A powered wrist needs drag that grows with speed: about 0.85 N m at 150°/s, in either direction. We get it by shearing silicone oil of 100 000 cSt in a closed room, and this is the part that turns in the oil. Heights are from the top of a fixed drum, 30.4 mm across, on the shaft's axis. The housing round it has a bore of 34.4 mm and a flat roof at +4.5. A fixed shoulder lies at −8.8. The shaft drives through six flats, 13.1 mm across and 14.3 over the corners, from 0 to +4.25; it may run slightly out of true. The room is sealed and full, and works from 0 to 40 °C, so swelling oil must find somewhere to go. Build twenty a year.

Drag comes from area and thin gaps, so I fill the room with a cup that straddles the drum: 34.1 mm outside, 30.7 mm inside, with 0.15 mm of oil on both walls and above and below its roof. The outer wall alone gives about 0.68 N m before the oil thins. The total is to be tested.

The hexagon is 13.2 mm across flats, 0.1 mm free, so the cup centres itself in the oil and does not follow the shaft's runout. Acetal does no harm if it touches aluminium, and it turns cleanly. Warmth closes the outer gap slightly but opens the inner one.

Acetal does swell: 4.5 cm³ grows by about 30 mm³ over 20 K, and the 0.65 cm³ of oil round it by about 12 mm³, so 42 mm³ in all, in a room with no way out. Six blind holes, 4 mm across, in the underside of the roof keep 136 mm³ of air that gives way. Both faces of the skirt are turned in one chucking.

The part in FreeCAD (millimetres):

```python
"""Damper cup. The top of the fixed drum (CARRIER in the names below) lies at z = 13.4."""

import math
import FreeCAD as App
import Part
from FreeCAD import Vector

LEAD = 0.4  # lead-in chamfer
DAMPER_BORE = 34.4
DAMPER_ROOF = 17.9
DAMPER_GAP = 0.15
CUP_RIM_Z = 5
CARRIER_D = 30.4
CARRIER_H = 13.4
DRIVE_FLATS = 13.1
DRIVE_PLAY = 0.1
DRIVE_R = 1.6
CUSHIONS, CUSHION_R, CUSHION_D, CUSHION_DEEP = 6, 11.5, 4, 1.4  # blind holes under the cup keep air, which gives way when oil and acetal grow warm


def polar(r, bearing, z=0):
    return Vector(r * math.sin(math.radians(bearing)), -r * math.cos(math.radians(bearing)), z)


def section(profile):
    """The half section of a turned piece."""
    points = [Vector(x, 0, z) for x, z in profile]
    return Part.Face(Part.makePolygon(points + points[:1]))


def hole(at, d, depth):
    """A blind hole going up from a point, with a drill point of 118 degrees."""
    r = d / 2
    wall = Part.makeCylinder(r, depth + 1, at - Vector(0, 0, 1))
    point = Part.makeCone(r, 0, 0.6 * r, at + Vector(0, 0, depth))
    return wall.fuse(point)


CUP_D, CUP_BORE, CUP_FLOOR, CUP_TOP = DAMPER_BORE - 2 * DAMPER_GAP, CARRIER_D + 2 * DAMPER_GAP, CARRIER_H + DAMPER_GAP, DAMPER_ROOF - DAMPER_GAP
CUP_OUTSIDE = [(CUP_D / 2, CUP_RIM_Z), (CUP_D / 2, CUP_TOP - LEAD), (CUP_D / 2 - LEAD, CUP_TOP)]
CUP_INSIDE = [(CUP_BORE / 2 + 0.3, CUP_RIM_Z), (CUP_BORE / 2, CUP_RIM_Z + 0.3), (CUP_BORE / 2, CUP_FLOOR)]
CUSHION_HOLES = [hole(polar(CUSHION_R, 360 * k / CUSHIONS, CUP_FLOOR), CUSHION_D, CUSHION_DEEP) for k in range(CUSHIONS)]


def drive_hexagon(height, play=0):
    corner_r = (DRIVE_FLATS + play) / 2 / math.cos(math.radians(30))
    corners = [polar(corner_r, 90 + 60 * k) for k in range(6)]
    prism = Part.Face(Part.makePolygon(corners + corners[:1])).extrude(Vector(0, 0, height))
    upright = [e for e in prism.Edges if abs(e.CenterOfMass.z - height / 2) < 0.01]
    return prism.makeFillet(DRIVE_R, upright)


cup = section([*CUP_OUTSIDE, (0, CUP_TOP), (0, CUP_FLOOR), *CUP_INSIDE[::-1]]).revolve(Vector(0, 0, 0), Vector(0, 0, 1), 360)
cup = cup.cut(drive_hexagon(DAMPER_ROOF, DRIVE_PLAY))
cup = cup.cut(CUSHION_HOLES).removeSplitter()

result = cup
Part.show(result)
```
